This plate closes a cryopump's vacuum vessel and carries its refrigerator. Positions are (x,y) from its centre, seen from outside, in mm.

- Vessel wall: 324 outside, 318.7 inside, welded on.
- Inner side, centre: cylinder tube, 76.2 outside, 73 bore, welded in.
- Outer side, centre: the drive's spigot, 73.9 × 4. Its O-ring groove spans diameters 79.1 to 85.9. M6 screws at (±68,±30). Displacers with 73 mm seals, which spring out to about 77 when free, pass through.
- Pipes of 19.05 at (−124,0) and (105,−10), welded.
- Electrical feedthrough at (0,−125): contacts within 10.6 diameter, O-ring groove from 19.1, M4 screws on a 28 square.
- M4 for an earth terminal at (85,120) and a cable clip at (−104,31).

The atmosphere presses with 0.1 MPa. Helium at 28 bar pulls on the four M6 screws with 15 kN in all. No screw hole may leak into the vacuum. We build 500 a year.

Everything here is welded or sealed on a flat face, so I turn the plate from 304 and then drill it.

It is 16 mm thick. The M6 holes are 11 mm deep and the M4 holes 10 mm, so at least 5 mm of solid metal stays between every screw and the vacuum. As a simply supported disc it sees about 13 MPa from the atmosphere, and roughly twice that at the edge of the central hole. The helium pulls up at the screws and down at the cylinder tube, which adds about 55 MPa at that edge. That makes some 80 MPa, against a yield strength of about 200 MPa for 304.

A spigot 2 mm high and 318.4 mm across centres the vessel wall and leaves a 14 mm rim. On the inner side a socket of 76.4 mm, 8 mm deep, locates the cylinder tube. Beyond it the bore is 74 mm, which takes the drive's spigot and passes the seals. Its mouth opens to 78 mm over 2 mm, to lead the seals in, and stops short of the O-ring groove at 79.1 mm.

The pipe holes are 19.35 mm, a slip fit for welding. The feedthrough hole is 14 mm, which clears the contacts and stays inside the O-ring.

The model, in OpenSCAD:

```openscad
// End plate.

$fn = 96;

VESSEL_D = 324;
WALL = 2.66;
END_T = 16;
END_RIM = 14;
END_BORE = 74;
END_SOCKET = 8;
END_MOUTH = 78;
FEED_AT = [0, -125];
FEED_HOLE = 14;
FEED_PITCH = 28;
FEED_SCREWS = [for (x = [-1, 1], y = [-1, 1]) [x * FEED_PITCH / 2, y * FEED_PITCH / 2]];
EARTH_AT = [85, 120];
PIPE_HOLE = 19.35;
STAND_AT = [-124, 0];
RELIEF_AT = [105, -10];
TUBE_1 = 76.2;
DRIVE_SCREWS = [for (x = [-68, 68], y = [-30, 30]) [x, y]];
PILOT_CLIP_AT = [-104, 31];

eps = 0.01;

// A body of revolution about z, from [diameter, z] corners.
module turned(profile) {
    rotate_extrude($fn = 360)
        polygon([for (p = profile) [p[0] / 2, p[1]]]);
}

// A hole through the whole plate.
module through_hole(at, r) {
    translate([at[0], at[1], -eps])
        cylinder(r = r, h = END_T + 2 * eps);
}

// A blind hole, down from the top face.
module blind_hole(at, r, depth) {
    translate([at[0], at[1], END_T - depth])
        cylinder(r = r, h = depth + eps);
}

spigot = VESSEL_D - 2 * WALL - 0.3;
step = END_T - END_RIM;
socket = TUBE_1 + 0.2;

difference() {
    turned([
        [socket, 0], [spigot, 0], [spigot, step], [VESSEL_D - 2, step],
        [VESSEL_D, step + 1], [VESSEL_D, END_T - 1], [VESSEL_D - 2, END_T],
        [END_MOUTH, END_T], [END_BORE, END_T - 2], [END_BORE, END_SOCKET], [socket, END_SOCKET]
    ]);

    for (at = [STAND_AT, RELIEF_AT])
        through_hole(at, PIPE_HOLE / 2);

    through_hole(FEED_AT, FEED_HOLE / 2);
    for (at = FEED_SCREWS)
        blind_hole(FEED_AT + at, 2, 10);

    for (at = [EARTH_AT, PILOT_CLIP_AT])
        blind_hole(at, 2, 10);

    for (at = DRIVE_SCREWS)
        blind_hole(at, 3, 11);
}
```
